Please design the seal between a cast connector box and the flat machined face that it is screwed to, on the base of a robot arm. Measure from the middle of the box.

The box's open rim is 220 mm wide and 116 mm high, with 6 mm corners and 6 mm walls. Four M5 screws pass through bosses in it, 202 mm apart across and 72 mm up. The bosses reach inward to 93 mm from the middle. On the base, inside the rim, are a cable opening 170 × 62 mm, its centre 8 mm above the middle, and a cable bracket with earth lugs below it, the lowest edge 45 mm below the middle. None of these may be covered.

The joint must keep out dust, coolant spray and traces of oil, and is opened for service. 150 a year.

Oil and coolant point to NBR. A flat sheet 1 mm thick, squeezed to 0.8 mm, takes up small errors of two machined faces. It is laser-cut, since 150 a year does not justify a cutting die.

The outline follows the rim, 220 × 116 mm with 6 mm corners. The window is 182 × 102 mm. Above and below, this leaves a strip 7 mm wide, which covers the 6 mm wall with 1 mm over, and the window's edge passes 6 mm below the bracket. At the sides the strip is 19 mm wide, so the 5.5 mm screw holes have rubber all round: about 7 mm toward the window and 6 mm toward the outside. The wide sides also keep the gasket in one piece that hangs on its screws while the box is offered up.

The model, in FreeCAD:

```python
"""Box gasket."""

import FreeCAD as App
import Part
from FreeCAD import Vector

GASKET_T = 1
CLEAR = {3: 3.4, 4: 4.5, 5: 5.5, 6: 6.6, 8: 9, 10: 11, 12: 13.5}
BOX_W = 220
BOX_H = 116


def corners(w, h, x=0, y=0):
    return [(x + sx * w / 2, y + sy * h / 2) for sx, sy in ((1, 1), (-1, 1), (-1, -1), (1, -1))]


BOX_SCREWS = corners(BOX_W - 18, BOX_H - 44)


def rounded_box(w, h, r):
    """A centred block of gasket thickness with rounded upright edges."""
    box = Part.makeBox(w, h, GASKET_T, Vector(-w / 2, -h / 2, 0))
    upright = [e for e in box.Edges if e.BoundBox.ZLength > GASKET_T / 2]
    return box.makeFillet(r, upright)


blank = rounded_box(BOX_W, BOX_H, 6)
window = rounded_box(BOX_W - 38, BOX_H - 14, 6)
holes = [Part.makeCylinder(CLEAR[5] / 2, GASKET_T, Vector(x, y, 0)) for x, y in BOX_SCREWS]

result = blank.cut([window] + holes)
Part.show(result)
```
